A robot vacuum's blower, 110 g and turning at 23,500 rpm, must be held down from above without passing its hum to the housing. Its flat top is 56 mm across with a 26 mm air inlet in the middle, and four radial ribs of the cover, 1.6 mm wide and reaching from 18 to 25 mm radius, end 2.2 mm above it; 500,000 pads are needed a year.

At 23,500 rpm the hum is at 392 Hz. A soft layer between blower and ribs keeps it out of the cover, and foam can be squeezed here without pushing hard on the blower's case.

A flat ring, die-cut from sheet, is all it takes. It is 3 mm thick and is squeezed to 2.2 mm, by 27%, so it stays in touch through the tolerances of cover and blower.

It is 50 mm across with a 36 mm hole, which matches the length of the ribs. The hole's edge is 5 mm outside the inlet, so the foam cannot be drawn in or narrow the flow. A full ring rather than four small pads needs no turning to meet the ribs.

The model, in FreeCAD:

```python
"""Fan pad."""

import FreeCAD as App
import Part
from FreeCAD import Vector


def disc(d, at=(0, 0)):
    return Part.Face(Part.Wire(Part.makeCircle(d / 2, Vector(*at))))


def ring(outer, inner, at=(0, 0)):
    return disc(outer, at).cut(disc(inner, at))


foam = ring(50, 36).Faces[0].extrude(Vector(0, 0, 3))

result = foam
Part.show(result)
```
